Grippers are bolted to the last turning piece of a 7 kg robot arm. It sits on the outer ring of the wrist's reducer.

- Tool side: ISO 9409-1-31.5-4-M5, with a 40 h8 spigot, a 20 H7 recess, four M5 threads and one 5 H7 pin hole on a 31.5 mm circle. The tool face lies 9 mm ahead of the reducer's front face.
- Reducer: outer ring 70 mm across, with eight M3 threads on a 64 mm circle, 10 mm deep. The ring turns with this piece and is to be covered against splashing.
- A plate that does not turn begins 22 mm behind the reducer's front face.
- The piece swings close past the forearm, so it may be no more than 75 mm across.
- Load: 220 N, and 13 N m of bending.
- Grease behind it must not get out through the tool's holes.
- Zero: a dimple on the wrist, just behind the fixed plate, is in line with the pin hole when the piece stands at zero. The piece needs a like dimple beside it.
- Tools are changed often. 400 a year.

Tools come and go, and the M5 threads are only 5 mm deep, so the flange is of steel. C45 is turned, the cup first and then the ISO face, and it is tumbled and blackened.

The cup slips over the reducer's 70 mm ring and centres on it. Its skirt is 1.5 mm thick, which makes 73 mm outside, and ends 0.5 mm short of the fixed plate.

The metal is 9 mm thick behind the spigot. That lets the threads, the pin hole and the 6 mm deep recess all end blind, with 3 mm left under the recess, so no grease gets past.

Outside the spigot the web is 4 mm. Eight M3 button heads are sunk 1.8 mm into it, clear of the tool, and 2.2 mm stays under them. Bending of 13 N m pulls the worst screw with 4 × 13 / (8 × 0.064) = 102 N, which is little for an M3. A dimple on the rim marks zero.

CAD program (build123d, mm):

```python
"""Tool flange. z = 0 is the reducer's front face, and the tool side looks down.

HAND, J6_RING, FLANGE_FACE and FLANGE_SEAM are measured from the wrist's bending axis, 71 mm behind that face."""

import math
from typing import NamedTuple
from build123d import *

HAND = 80
UP = (0, 0, 1)
DOWN = (0, 0, -1)
LEFT = (0, -1, 0)
RIGHT = (0, 1, 0)
REAR = (1, 0, 0)
SLIP = 0.02
PITCH = {3: 0.5, 4: 0.7, 5: 0.8, 6: 1, 8: 1.25, 10: 1.5, 12: 1.75, 16: 1.5}
CLEAR = {3: 3.4, 4: 4.5, 5: 5.5, 6: 6.6, 8: 9, 10: 11, 12: 13.5}  # ISO 273 medium
J6_RING = -47.5
FLANGE_D, FLANGE_FACE, FLANGE_SEAM = 73, -75, -60
ISO_SPIGOT, ISO_RECESS, ISO_PCD = 40, 20, 31.5  # ISO 9409-1-31.5-4-M5


class Hat(NamedTuple):
    """Strain wave unit with a flanged flexspline and a crossed roller bearing."""
    size: int
    ratio: int
    rated: float  # largest mean torque
    outer: float
    ring: float  # circular spline
    length: float
    width: float  # of the bearing's outer ring
    outer_pcd: float
    ring_pcd: float
    count: int
    screw: int
    bore: float
    grams: int

    @property
    def cup(self):
        return round(2.54 * self.size)

    @property
    def top(self):
        """Where cup and wave generator end."""
        return self.length - 2

    @property
    def hub(self):
        """Where the wave generator's hub begins."""
        return self.top - round(self.size / 3) - CAM_HUB


J6_UNIT = Hat(14, 80, 14, 70, 50, 23.5, 16.5, 64, 44, 8, 3, 5, 410)
CAM_HUB = 7


def sin(a):
    return math.sin(math.radians(a))


def cos(a):
    return math.cos(math.radians(a))


def tan(a):
    return math.tan(math.radians(a))


def polar(r, angle, z):
    return r * cos(angle), r * sin(angle), z


def ahead(at, way, distance):
    return tuple(p + distance * w for p, w in zip(at, way))


def facing(at, way, x=None):
    """The plane through at that looks along way."""
    return Plane(origin=at, x_dir=x or (RIGHT if way[0] else REAR), z_dir=way)


def bolt_circle(at, way, pcd, count, start=None):
    """Hole centres; unless a start is given, they straddle the main axes."""
    first = 180 / count if start is None else start
    return [tuple(facing(at, way).from_local_coords(polar(pcd / 2, first + 360 * k / count, 0))) for k in range(count)]


def rod(at, way, d, length, draft=0):
    if draft:
        return Solid.make_cone(d / 2, d / 2 - length * tan(draft), length, facing(at, way))
    return Solid.make_cylinder(d / 2, length, facing(at, way))


def block(x0, x1, y0, y1, z0, z1):
    return Solid.make_box(x1 - x0, y1 - y0, z1 - z0, Plane((x0, y0, z0)))


def revolved(profile, plane=Plane.XY):
    """Corners (radius, height), or (radius, height, blend), turned about the plane's normal."""
    with BuildPart() as body:
        with BuildSketch(Plane(plane.origin, plane.x_dir, -plane.y_dir)) as half:
            with BuildLine():
                Polyline(*[p[:2] for p in profile], close=True)
            make_face()
            for r, h, blend in [p for p in profile if len(p) == 3]:
                fillet(half.vertices().sort_by_distance((r, h, 0))[0], blend)
        revolve(axis=Axis(plane.origin, plane.z_dir))
    return body.part.solid()


def slab(at, way, width, height, corner, length, draft=0, x=None):
    """A rounded rectangle drawn out from at along way."""
    with BuildPart() as body:
        for reach in (0, length) if draft else (0,):
            lean = reach * tan(draft)
            with BuildSketch(facing(ahead(at, way, reach), way, x)):
                RectangleRounded(width - 2 * lean, height - 2 * lean, corner)
        loft(ruled=True) if draft else extrude(amount=length)
    return body.part.solid()


class Cut(NamedTuple):
    """One machined feature. It starts at each of spots and goes depth into the metal; way points out at the tool."""
    kind: str
    name: str
    spots: list
    way: tuple
    size: object = None
    depth: float = 0
    extra: object = None


def milled(name, spots, way, d, depth, island=0):
    """A round recess, counterbore or spot face, perhaps round an island."""
    return Cut("round", name, spots, way, d, depth, island)


def sunk(name, seats, way, d, above):
    """Counterbores down to the given seats."""
    return milled(name, [ahead(p, way, above) for p in seats], way, d, above)


def zero_mark(axis, spot, way):
    """One of two like dimples that stand side by side when the axis is at zero"""
    return Cut("mark", f"J{axis} zero mark", [ahead(spot, way, 1)], way, 2, 1.1)


def drilled(name, spots, way, d, depth):
    return Cut("drill", name, spots, way, d, depth)


def reamed(name, spots, way, d, depth, deeper=1):
    """The drill goes deeper than the reamer, but for holes that are reamed to the bottom in a jig."""
    return Cut("ream", name, spots, way, d, depth, deeper)


def tapped(name, spots, way, m, depth, through=False):
    return Cut("tap", name, spots, way, m, depth, through)


def drill_point(d, depth):
    return [(d / 2, -depth), (0, -depth - d / 2 * tan(20))]


def cutter(cut):
    """What one feature takes away, below the origin."""
    size, depth = cut.size, cut.depth
    if cut.kind in ("face", "flat"):
        return block(-size[0] / 2, size[0] / 2, -size[1] / 2, size[1] / 2, -depth, 0)
    if cut.kind == "pocket":
        return slab((0, 0, -depth), UP, *size, depth)
    if cut.kind == "relief":
        return cutter(cut._replace(kind="face")) - [rod((pad.X, pad.Y, 0), DOWN, cut.extra[1], depth) for pad in cut.extra[0]]
    r = size / 2
    if cut.kind in ("groove", "under"):
        band = Face(cut.extra.offset_2d(r))
        return Solid.extrude((band - Face(cut.extra.offset_2d(-r))).face() if cut.extra.is_closed else band, (0, 0, -depth))
    if cut.kind == "slot":
        with BuildSketch() as slot:
            SlotCenterPoint((0, 0), cut.extra, size)
        return Solid.extrude(slot.face(), (0, 0, -depth))
    if cut.kind == "seat":
        lead, angle = cut.extra
        return revolved([(0, 0), (r + lead * tan(angle), 0), (r, -lead), (r, -depth), (0, -depth)])
    if cut.kind == "mark":
        return revolved([(0, 0), (r, 0), (r, -depth), (0, -depth - r * tan(31))])
    if cut.kind == "drill":
        return revolved([(0, 0), (r, 0), *drill_point(size, depth + 0.5)])
    if cut.kind == "sink":
        return revolved([(0, 0), (cut.extra / 2, 0), (r, r - cut.extra / 2), *drill_point(size, depth + 0.5)])
    if cut.kind == "ream":
        return revolved(list(dict.fromkeys([(0, 0), (r, 0), (r, -depth), (r - 0.1, -depth), *drill_point(size - 0.2, depth + cut.extra)])))
    if cut.kind == "tap":
        core, thread = size - PITCH[size], depth + 2 * PITCH[size] * cut.extra
        return revolved([(0, 0), (r, 0), (r, -thread), (core / 2, -thread), *drill_point(core, thread + 2 * PITCH[size])])
    island = cut.extra / 2 if cut.kind == "round" else 0
    return revolved([(island, 0), (r, 0), (r, -depth), (island, -depth)])


def machined(blank, cuts):
    """The blank with its features cut."""
    with BuildPart() as piece:
        add(blank)
        add([tool.moved(facing(spot, cut.way).location) for cut in cuts for tool in [cutter(cut)] for spot in cut.spots], mode=Mode.SUBTRACT)
    return piece.part


def hollowed(outer, *rooms):
    with BuildPart() as casting:
        add(outer)
        for room in rooms:
            add(room, mode=Mode.SUBTRACT)
    return casting.part


def stepped(start, *steps, edge=0.3, inside=False):
    """Corners (radius, height) of a turned outline. steps: (diameter, end); every outer corner is chamfered."""
    sign, corners = -1 if inside else 1, []
    for k, (d, end) in enumerate(steps):
        drops = [min(edge, sign * (d - steps[j][0]) / 2 - 0.5) if 0 <= j < len(steps) else edge for j in (k - 1, k + 1)]
        first, last = [drop if drop > 0.1 and d else 0 for drop in drops]
        corners += [(d / 2 - sign * first, start), (d / 2, start + first), (d / 2, end - last), (d / 2 - sign * last, end)]
        start = end
    return list(dict.fromkeys(corners))


class Turned(NamedTuple):
    """Outside and bore, both from low z to high, and what is milled afterwards."""
    outside: list
    bore: list = ()
    cuts: list = ()


def ring_of(z, pcd, count, start=None):
    return bolt_circle((0, 0, z), UP, pcd, count, start)


J6_SEAT = J6_RING - J6_UNIT.length


def grooved(piece, d, start, width):
    """The piece with a square groove in its outside."""
    k = next(k for k, (_, z) in enumerate(piece.outside) if z > start)
    r = piece.outside[k][0]
    return piece._replace(outside=[*piece.outside[:k], (r, start), (d / 2, start), (d / 2, start + width), (r, start + width), *piece.outside[k:]])


TOOL_FACE, FLANGE_SCREW_SEAT = -HAND - J6_SEAT, -2.2
TOOL_FLANGE = Turned(
    stepped(TOOL_FACE, (ISO_SPIGOT - SLIP, FLANGE_FACE - J6_SEAT), (FLANGE_D, J6_UNIT.top), edge=0.6),
    stepped(TOOL_FACE, (ISO_RECESS, TOOL_FACE + 6), (0, 0), (J6_UNIT.outer, J6_UNIT.top), edge=0.4, inside=True),
    [sunk("screw heads", ring_of(FLANGE_SCREW_SEAT, J6_UNIT.outer_pcd, J6_UNIT.count), DOWN, 6.5, FLANGE_SCREW_SEAT + J6_SEAT - FLANGE_FACE),
     drilled("screws", ring_of(FLANGE_SCREW_SEAT, J6_UNIT.outer_pcd, J6_UNIT.count), DOWN, CLEAR[3], -FLANGE_SCREW_SEAT),
     tapped("tool screws", ring_of(TOOL_FACE, ISO_PCD, 4), DOWN, 5, 5),
     reamed("tool pin", [(0, -ISO_PCD / 2, TOOL_FACE)], DOWN, 5, 5),
     zero_mark(6, (0, -FLANGE_D / 2, J6_UNIT.top - 3), LEFT)])
TOOL_FLANGE = grooved(TOOL_FLANGE, FLANGE_D - 0.8, FLANGE_SEAM - J6_SEAT, 1)
piece = TOOL_FLANGE

axis = [(0, piece.outside[0][1]), (0, piece.outside[-1][1])]
bore = list(piece.bore or axis)
on_axis = [k for k, (r, _) in enumerate(bore) if not r]
blank = revolved(list(dict.fromkeys(piece.outside)) + [p for k, p in enumerate(bore) if k not in on_axis[1:-1]][::-1])

result = machined(blank, piece.cuts) if piece.cuts else hollowed(blank)
```
